This is the conducting part of a genderless 45 A power pole; its mate is the same part turned over. 160,000 a year, four a pack. Datum: centre of the pole's front face; x rearward, mm.

- Mated, the other pole's face lies at x 8.2. The two must press together and click home.
- Current: 35 A for two minutes, 16 A for five. Lead: 10 AWG, 5.26 mm², from the rear.
- A steel leaf, 3.8 wide, ends at x 1.75, y -1.05 and pushes up with 7 N. It must also keep the contact from backing out. Its root offers a seat at y -2.2 behind x 16.4.
- Housing: two ledges at y 0, x 8.9 to 11.9, can take the leaf's push. Width is 5.1 there, 4.2 ahead of it and 5.24 behind x 16; height behind x 16 is up to y 2.7. At the front a wall shuts the bore at x 0.6, where its floor is at y -2.3.

Copper carries the current and the separate leaf supplies the force, so the metal needn't be springy. It can't be soft either: unmated, the leaf's 7 N acts 7.15 mm ahead of the shoulders and bends the 4 x 0.8 section with 117 MPa, where annealed copper yields at about 70. The contact is stamped from 0.8 mm quarter-hard copper, which yields at about 200 MPa, in a progressive die, silvered and oiled. Its narrowest section is 4 x 0.8 = 3.2 mm², or 10.9 A/mm² at 35 A.

The nose is a 25° ramp up to a crown, with a hollow about 0.5 mm deep behind it. The mate's crown rides up the ramp and drops into the hollow, which gives the click.

The tip curls down over the leaf's end, so the contact can't back out. Shoulders 5 mm wide and 3 long bear up against the ledges and hold the preload while unmated. Their front edges stop the contact where the bore narrows.

Behind them the blade steps down to the seat and runs into a crimp barrel, 4.8 x 3.2 mm outside. Its inside is about 4.75 mm², which presses the lead to 90% of its section. The wings taper into the blade, so the neck keeps its full section.

The model, in CadQuery:

```python
"""Pole contact. As crimped on its lead; silvered, with a film of contact oil."""

from math import copysign, cos, radians, sin
import cadquery as cq

POLE = 7.9
CONTACT_T, CONTACT_R, BLADE_R, BLADE_W, SHOULDER_X, SHOULDER_L, SHOULDER_W = 0.8, 0.65, 0.8, 4, 8.9, 3, 5
CROWN, RAMP, RAMP_L, DETENT, DETENT_L, CURL, CURL_L = (3.05, 0.2), 25, 2.25, 23, 1.6, 97, 0.9
KNEE_X, FOOT_X, NECK_X, FLOOR_Y, SPRING_T = 13, 16.3, 17, -2.7, 0.5
BARREL_X, BARREL_L, BARREL_W, BARREL_H, SEAM = 18, 5, 4.8, 3.2, 0.1  # as crimped: 10 AWG pressed to 90%
HOOK = (CROWN[0] - RAMP_L * cos(radians(RAMP)), CROWN[1] - RAMP_L * sin(radians(RAMP)))
HOLLOW = (CROWN[0] + DETENT_L * cos(radians(DETENT)), CROWN[1] - DETENT_L * sin(radians(DETENT)))
SEAT_Y = FLOOR_Y + SPRING_T
BLADE = ((BARREL_X, SEAT_Y + CONTACT_T / 2), (FOOT_X, SEAT_Y + CONTACT_T / 2), (KNEE_X, HOLLOW[1]), HOLLOW, CROWN,
         HOOK, (HOOK[0] - CURL_L * cos(radians(CURL)), HOOK[1] - CURL_L * sin(radians(CURL))))
FROM_X = (False, True, True)


def strip(middle, thickness, radius, width):
    """A strip bent along a middle line in the xy plane."""
    half = thickness / 2
    bend = radius + half
    points = [cq.Vector(x, y, 0) for x, y in middle]
    outline = None
    # Up the left side of the line, then back along the other
    for path in (points, points[::-1]):
        runs = [(b - a).normalized() for a, b in zip(path, path[1:])]
        normals = [cq.Vector(-run.y, run.x, 0) for run in runs]
        first, last = path[0] + normals[0] * half, path[-1] + normals[-1] * half
        if outline is None:
            outline = cq.Workplane("XY").moveTo(first.x, first.y)
        else:
            outline = outline.lineTo(first.x, first.y)
        for corner, u, v, n, m in zip(path[1:], runs, runs[1:], normals, normals[1:]):
            centre = corner + (v - u).normalized() * (2 * bend / (u + v).Length)
            reach = half - copysign(bend, u.cross(v).z)
            start, mid, end = (centre + d * reach for d in (n, (n + m).normalized(), m))
            outline = outline.lineTo(start.x, start.y).threePointArc((mid.x, mid.y), (end.x, end.y))
        outline = outline.lineTo(last.x, last.y)
    return outline.close().extrude(width / 2, both=True)


def stepped_strip(middle, thickness, radius, rows):
    """A bent strip whose width steps along it; rows: (width, from x, to x)."""
    steps = cq.Workplane("XY")
    for width, start, end in rows:
        steps = steps.union(
            cq.Workplane("XY", origin=(start, 0, 0)).box(end - start, 2 * POLE, width, centered=FROM_X)
        )
    return strip(middle, thickness, radius, POLE).intersect(steps)


def contact_blade():
    """Its shoulders bear the spring's preload; its tip hooks over the spring's end."""
    return stepped_strip(BLADE, CONTACT_T, BLADE_R, ((BLADE_W, 0, BARREL_X), (SHOULDER_W, SHOULDER_X, SHOULDER_X + SHOULDER_L)))


barrel_plane = cq.Workplane("YZ", origin=(NECK_X, SEAT_Y + BARREL_H / 2, 0))
barrel_length = BARREL_X + BARREL_L - NECK_X
bore = (
    barrel_plane.rect(BARREL_H - 2 * CONTACT_T, BARREL_W - 2 * CONTACT_T)
    .extrude(barrel_length)
    .edges("|X")
    .fillet(CONTACT_R)
)
seam = barrel_plane.center(BARREL_H / 2, 0).rect(BARREL_H, SEAM).extrude(barrel_length)
barrel = (
    cq.Workplane("YZ", origin=(NECK_X, SEAT_Y + BARREL_H / 2, 0))
    .rect(BARREL_H, BARREL_W)
    .extrude(barrel_length)
    .edges("|X")
    .fillet(CONTACT_R + CONTACT_T)
    .cut(bore)
    .cut(seam)
)
# The wings run out into the blade, so that the neck keeps its full section
run_out = (
    cq.Workplane("XY")
    .polyline([(NECK_X, SEAT_Y + CONTACT_T), (BARREL_X, SEAT_Y + BARREL_H / 2), (BARREL_X, POLE), (NECK_X, POLE)])
    .close()
    .extrude(POLE, both=True)
)

result = barrel.cut(run_out).union(contact_blade())
```
